- Cylinder for the drive piston of an air stapler. Heights are from its seat in the body.
- Piston: 19.9 mm diameter, 16.5 mm long, with an O-ring for a 20 mm bore centred 3 mm below its top. Its lowest 7.5 mm is only 18 mm across, and its top edge has a 0.4 mm chamfer. Stroke 35.5 mm, down onto a 6 mm soft stop pressed into the liner's foot.
- Body: a 23 mm seat bore up to height 7, then an open chamber, 24 mm across at first and 27 mm by height 20.
- Above: a cap with a 25 mm skirt bore over heights 52 to 58, sealed with a 22.5 x 1.5 O-ring. The liner's rim also shuts in a buffer at height 58.
- At the end of the stroke, driving air must fill the chamber past a rubber check band (22.3 mm bore, 5 mm wide). On release that air must get under the piston.
- 7 bar, a shot a second, oiled air. Make 1,500 yearly.

The length follows from the stack: 6 mm stop, 35.5 mm stroke and 16.5 mm piston make 58 mm. I turn it from 6061-T6 bar and hard-anodise it 25 µm, because an O-ring runs in the bore at every shot.

Four 1.2 mm holes at height 22.7 are uncovered only in the last 1.2 mm of the stroke. They are small because the piston's ring has to pass over them. The band sits over them in a groove 23 mm across, which stretches it 3%. Four 4 mm openings at height 10 let the stored air back in, opposite the piston's narrow lower end.

The foot is 22.9 mm for the seat and the top 24.9 mm for the skirt. The thinnest wall, under the O-ring groove, is 1.3 mm: 0.7 MPa x 10 / 1.3 is about 5 MPa. The bore opens to 20.7 mm at the top so that the piston's ring enters without being cut.

The model, in OpenSCAD:

```openscad
// Liner.

$fn = 96;

GLAND = 2;  // groove width for the 1.5 O-ring cord
SEAT = 23;
BORE = 20;
STOP_T = 6;
STROKE = 35.5;
PISTON_L = 16.5;
LINER_L = STOP_T + STROKE + PISTON_L;
BAND_W = 5;
BAND_SEAT = 23;
BARREL = 24.4;
LINER_BAND = STOP_T + PISTON_L + 0.2;
LINER_RING = LINER_L - 3.5;

// [diameter, z]
outside = [
    [SEAT - 0.9, 0],
    [SEAT - 0.1, 0.4],
    [SEAT - 0.1, LINER_BAND - 4],
    [BARREL, LINER_BAND - 4],
    [BARREL, LINER_L - 9],
    [24.9, LINER_L - 9],
    [24.9, LINER_L - 0.4],
    [24.1, LINER_L]
];
inside = [[BORE + 0.7, LINER_L], [BORE, LINER_L - 0.6], [BORE, 0]];

// Ring that cuts an outside groove down to diameter d, with its middle at z.
module groove(d, z, width) {
    translate([0, 0, z])
        difference() {
            cylinder(h = width, d = d + 40, center = true);
            cylinder(h = width + 1, d = d, center = true);
        }
}

// Drill straight through both walls at height z, along x turned by angle.
module cross_drill(angle, z, d) {
    translate([0, 0, z])
        rotate([0, 90, angle])
            cylinder(h = 26, d = d, center = true);
}

difference() {
    rotate_extrude()
        polygon([for (p = concat(outside, inside)) [p[0] / 2, p[1]]]);

    groove(22.6, LINER_RING, GLAND);
    groove(BAND_SEAT, LINER_BAND, BAND_W + 0.4);

    for (angle = [90, 0]) {
        cross_drill(angle, LINER_BAND, 1.2);  // fill the return chamber in the last 1.2 of the stroke
        cross_drill(angle, 10, 4);  // lead its air under the piston
    }
}
```
